Design the bearing housing for a rover's suspension pivot. Datum: the pivot axis at the housing's inboard face; distances run outboard.

It stands on a frame plate 30 mm below the axis, held by two M5 screws at 17 mm, 13 mm to each side, and two 3 mm dowels at 5 mm, 10 mm to each side. It holds two 20 x 32 x 7 mm bearings with a 15 mm spacer between them; a retaining plate on the inboard face clamps their outer rings with M3 screws. A 23 mm shaft leaves outboard. There a 5 mm felt ring is squeezed to 4.4 mm against a wall at 37.4 mm.

Two 6 mm hardened pins in the inboard face stop a lever tail, 12 mm wide and pointing down, at ±20° on a 25 mm radius. The pins stand out 12 mm, and the tail meets their outer 8 mm. Loads: 90 N upward at 139 mm, and 10 N m on a stop. Four a year, for dusty ground.

Both bearings must share one line, so I put them in a single 32.01 mm bore, cut from the inboard face in the same set-up as the foot. It is 28.7 mm deep, +0/-0.1, though two bearings and the spacer are nominally 29 mm long. Each bearing may be 0.12 mm under its 7 mm, so in a 29 mm bore the plate could land on the block with the outer rings up to 0.24 mm loose. At 28.7 mm the rings stand 0.06 to 0.4 mm proud, more than the spacer's ±0.02 mm can take away, and the plate bears on them alone. The lever sits against the bearings, so it comes up to 0.4 mm further inboard and its tail meets the outer 7.6 mm of a pin at least. A 4.3 mm lip with a 28 mm hole closes the far end, stays off the inner ring and lets the shaft through. That makes 33 mm, which leaves the felt its 4.4 mm.

The block is 44 mm wide and milled from 6061 aluminium. The wheel load tips it about its inboard edge: 90 x 139 / 17 = 736 N, or 370 N on each M5, which is light for that screw.

For ±20° the pins stand 41° to each side of straight down, the swing plus half the widths of tail and pin. The tail meets a pin 23.3 mm from the axis, so a stop takes 10 N m / 23.3 mm = 430 N. Each pin is pressed 10 mm deep, with 6 mm of metal toward the bore but only 2.6 mm toward the block's side, where the tail pushes it. The push comes up to 8.2 mm off the face, 13.2 mm from the middle of the hole's depth, so the hole's mouth bears 430 / (6 x 10) + 6 x 430 x 13.2 / (6 x 10²) = 64 MPa. That shears the thin wall with 64 x 6 / (2 x 2.6) = 74 MPa, under half of the 160 MPa at which 6061-T6 yields in shear. Two M3 threads above the bore and one below hold the retainer.

The model, in FreeCAD:

```python
"""Pivot housing. The pivot axis is z, which runs outboard from the inboard face at z = 0; +y is up."""

import FreeCAD as App
import Part
from FreeCAD import Vector
from math import asin, cos, radians, sin

PITCH = {2: 0.4, 2.5: 0.45, 3: 0.5, 4: 0.7, 5: 0.8}  # ISO 261 coarse
PIN_PRESS = 0.02  # a pin's hole is this much under size
SLIDE = 0.01  # a bearing's journal is this much under size (g6) and its seat this much over (H7), so that it slides on by hand
UP = Vector(0, 1, 0)
OUTBOARD = Vector(0, 0, 1)


def drill(points, way, diameter, depth, less, more):
    """Blind holes that enter at the given points; the drilling that comes before a tap or reamer is narrower by less and deeper by more."""
    cutters = []
    for p in points:
        cutters.append(Part.makeCylinder(diameter / 2, depth, p, way))
        cutters.append(Part.makeCylinder((diameter - less) / 2, depth + more, p, way))
    return cutters


def tapped(points, way, size, depth):
    return drill(points, way, size, depth, PITCH[size], 3 * PITCH[size])


def reamed(points, way, size, depth):
    return drill(points, way, size, depth, 0.2, 0.6)


def both(*points):
    """The points and their mirror images across x = 0."""
    return [Vector(side * x, y, z) for x, y, z in points for side in (1, -1)]


ROCKER_SWING = 20  # each way
PIVOT_BEARING = (20, 23.8, 32, 7)  # 6804-2RS, sealed
BLOCK_LENGTH = 33
BLOCK_SIDE = 22
BLOCK_BASE = 30
BLOCK_CORNER = 4
BLOCK_LIP = 4.3
LIP_BORE = 28
SEAT_DEPTH = BLOCK_LENGTH - BLOCK_LIP  # +0/-0.1; less than the shortest stack of bearings and spacer, so that the retaining plate bears on the outer rings only
PIVOT_SEAT = PIVOT_BEARING[2] + SLIDE
LEVER_WIDTH = 12
STOP_R = 25
STOP_PIN = 6
STOP_ANGLE = radians(ROCKER_SWING) + asin((LEVER_WIDTH + STOP_PIN) / 2 / STOP_R)
BLOCK_STOPS = reamed(both((STOP_R * sin(STOP_ANGLE), -STOP_R * cos(STOP_ANGLE), 0)), OUTBOARD, STOP_PIN - PIN_PRESS, 10)
BLOCK_THREADS = tapped([*both((16, 16, 0)), Vector(0, -23, 0)], OUTBOARD, 3, 6.5)
BLOCK_FEET = tapped(both((13, -BLOCK_BASE, 17)), UP, 5, 10.5)
BLOCK_DOWELS = reamed(both((10, -BLOCK_BASE, 5)), UP, 3.02, 5)  # on either side of the retainer's lowest screw


def bore(diameter, depth, edge=0.5):
    """Round seat with a lead-in."""
    return [
        Part.makeCylinder(diameter / 2, depth),
        Part.makeCone(diameter / 2 + edge, diameter / 2 - edge, 2 * edge),
    ]


housing = Part.makeBox(2 * BLOCK_SIDE, BLOCK_SIDE + BLOCK_BASE, BLOCK_LENGTH, Vector(-BLOCK_SIDE, -BLOCK_BASE, 0))
housing = housing.makeFillet(BLOCK_CORNER, [e for e in housing.Edges if e.BoundBox.ZLength > BLOCK_LENGTH / 2])

for cutter in bore(PIVOT_SEAT, SEAT_DEPTH):
    housing = housing.cut(cutter)
housing = housing.cut(Part.makeCylinder(LIP_BORE / 2, BLOCK_LENGTH + 2, Vector(0, 0, -1)))
for cutter in BLOCK_STOPS + BLOCK_THREADS + BLOCK_FEET + BLOCK_DOWELS:
    housing = housing.cut(cutter)

result = housing.removeSplitter()
Part.show(result)
```
